A light cradle with two small servos rocks between two supports on a plotter's board. This support carries one pivot and sets the cradle's sideways position.

- The pivot is a flanged ball bearing, 7 mm outside and 3 mm wide, its flange 8.1 × 0.8 mm. It goes in from outside, 16 mm above the board.
- The cradle's flap turns just inside the support. A 0.3 mm shim separates it from the bearing's inner ring, and it must not rub.
- Two M3 threads in the board lie 12 mm behind and 0.5 mm ahead of the axis, 5.2 mm inboard of the support's inner face.
- From 8.9 mm inboard of that face, a servo swings down to 13.4 mm below the axis.
- Load: about 0.4 N of weight, plus handling.
- 1,000 a year; no dies.

With so little load, position and cost decide. The support is one piece of 2 mm 5052, laser-cut and folded into an upright and a foot.

The bearing has 2.2 mm below its flange. In a 2 mm sheet it stands 0.2 mm proud inside, and with the 0.3 mm shim the flap runs 0.5 mm clear. The seat is reamed for a press fit, with a small lead-in on the outer side where the bearing enters.

The foot turns inward over the board. Its top lies 14 mm below the axis, 0.6 mm under the lowest point of the swinging servo. Its two round 3.2 mm holes leave M3 screws little play, so this support locates the cradle.

A 10.5 mm slot takes out about half of the 20 mm bend and eases folding. A notch at the front end separates the bend from the upright's toe.

CAD program (FreeCAD, mm):

```python
"""Near cheek, from the pivot's axis at the upright's inner face: x forward, y up, z outward.

BASE_T and PIVOT_Z are heights from the board's underside.
"""

import math
import FreeCAD as App
import Part
from FreeCAD import Vector

SHEET, BEND_R = 2, 2
BEND_OUT = BEND_R + SHEET
BEND_K = 0.38
NEUTRAL_R = BEND_R + BEND_K * SHEET
BEND_SLOT_L, BEND_SLOT_W, BEND_SLOT_X = 10.5, 4.5, -5.5  # a slot as wide as the bend eases it
BEARING_D = 7
SEAT_D = BEARING_D - 0.012
LEAD_IN = 0.3
BASE_T = 5
PIVOT_Z = 21
FOOT_Y = BASE_T - PIVOT_Z
BEND_Y = FOOT_Y + BEND_OUT
BOSS_R = 6
RELIEF_X = 4.5
NOTCH_W = 3.2
TOE_X = 15
TOE_Y = -13.5
CHEEK_REAR = -15.5
CHEEK_TOP = 8
FOOT_L, FOOT_HOLE = 11.6, 3.2  # from the cheek's face
NEAR_FOOT = [(-12, 5.2), (0.5, 5.2)]  # its holes, along the cheek and from it


def rounded(*corners):
    """An outline through corners (x, y), or (x, y, radius) where they are rounded."""
    points = [Vector(corner[0], corner[1], 0) for corner in corners]
    starts, ends, arcs = [], [], []
    for i, corner in enumerate(corners):
        point = points[i]
        if len(corner) == 2:
            starts.append(point)
            ends.append(point)
            arcs.append(None)
            continue
        radius = corner[2]
        back = (points[i - 1] - point).normalize()
        ahead = (points[(i + 1) % len(points)] - point).normalize()
        half = back.getAngle(ahead) / 2
        start = point + back * (radius / math.tan(half))
        end = point + ahead * (radius / math.tan(half))
        middle = point + (back + ahead).normalize() * (radius / math.sin(half) - radius)
        starts.append(start)
        ends.append(end)
        arcs.append(Part.Arc(start, middle, end).toShape())
    edges = []
    for i, arc in enumerate(arcs):
        edges.append(Part.LineSegment(ends[i - 1], starts[i]).toShape())
        if arc:
            edges.append(arc)
    return Part.Face(Part.Wire(edges))


def slotted_bend(x0, x1):
    """A quarter bend about the x axis, from +y to +z, with its slot."""
    spread = math.tan(BEND_SLOT_W / 2 / NEUTRAL_R)
    section = Part.makePlane(x1 - x0, SHEET, Vector(x0, BEND_R, 0))
    bend = section.revolve(Vector(0, 0, 0), Vector(1, 0, 0), 90)
    profiles = []
    for reach in (BEND_R / 2, BEND_OUT + 1):
        straight, half = (BEND_SLOT_L - BEND_SLOT_W) / 2, reach * spread
        edges = []
        for side in (-1, 1):
            waist = side * (straight + 2 / 3 * BEND_SLOT_W)
            edges.append(Part.LineSegment(
                Vector(side * straight, side * half, reach),
                Vector(-side * straight, side * half, reach)).toShape())
            # the line at -y leads to the end at +x, the line at +y to the end at -x
            end = Part.BezierCurve()
            end.setPoles([
                Vector(-side * straight, side * half, reach),
                Vector(-waist, side * 0.8 * half, reach),
                Vector(-waist, -side * 0.8 * half, reach),
                Vector(-side * straight, -side * half, reach),
            ])
            edges.append(end.toShape())
        profiles.append(Part.Wire(edges))
    slot = Part.makeLoft(profiles, True, True)
    slot.rotate(Vector(0, 0, 0), Vector(1, 0, 0), -45)
    slot.translate(Vector(BEND_SLOT_X, 0, 0))
    return bend.cut(slot)


CHEEK_FRONT = [(2.2, CHEEK_TOP, 1.5), (2.2, 5.7, 1), (BOSS_R, 3.5, 5), (BOSS_R, -1.5, 1.2), (TOE_X, -1.5, 1.5), (TOE_X, TOE_Y, 3)]
RELIEF = [(RELIEF_X + NOTCH_W, TOE_Y, 1), (RELIEF_X + NOTCH_W, BEND_Y + 1.5, 1.1), (RELIEF_X, BEND_Y + 1.5, 1.1)]


def near_cheek_outline():
    return rounded((CHEEK_REAR, BEND_Y), (CHEEK_REAR, CHEEK_TOP, 1.5), *CHEEK_FRONT, *RELIEF, (RELIEF_X, BEND_Y))


def near_foot_outline():
    """From the end of the bend toward -y."""
    end = BEND_R - FOOT_L
    return rounded((CHEEK_REAR, 0), (RELIEF_X, 0), (RELIEF_X, end, 2), (CHEEK_REAR, end, 2))


def cheek(outline, rear, foot, entry):
    """An upright with the seat of a tilt bearing, which enters at z = entry, and a foot bent toward -z."""
    upright = outline.extrude(Vector(0, 0, SHEET))

    bend = slotted_bend(rear, RELIEF_X)
    bend.rotate(Vector(0, 0, 0), Vector(1, 0, 0), 90)
    bend.translate(Vector(0, BEND_Y, -BEND_R))

    base = foot.extrude(Vector(0, 0, SHEET))
    base.rotate(Vector(0, 0, 0), Vector(1, 0, 0), 90)
    base.translate(Vector(0, FOOT_Y + SHEET, -BEND_R))

    part = upright.multiFuse([bend, base]).removeSplitter()
    seat = Part.makeCylinder(SEAT_D / 2, SHEET)
    lead_in = Part.makeCone(SEAT_D / 2 + LEAD_IN, SEAT_D / 2, LEAD_IN,
                            Vector(0, 0, entry), Vector(0, 0, -1 if entry else 1))
    return part.cut(seat).cut(lead_in)


def make_near_cheek():
    near = cheek(near_cheek_outline(), CHEEK_REAR, near_foot_outline(), SHEET)
    for x, y in NEAR_FOOT:
        near = near.cut(Part.makeCylinder(FOOT_HOLE / 2, SHEET, Vector(x, FOOT_Y, -y), Vector(0, 1, 0)))
    return near


result = make_near_cheek()
Part.show(result)
```
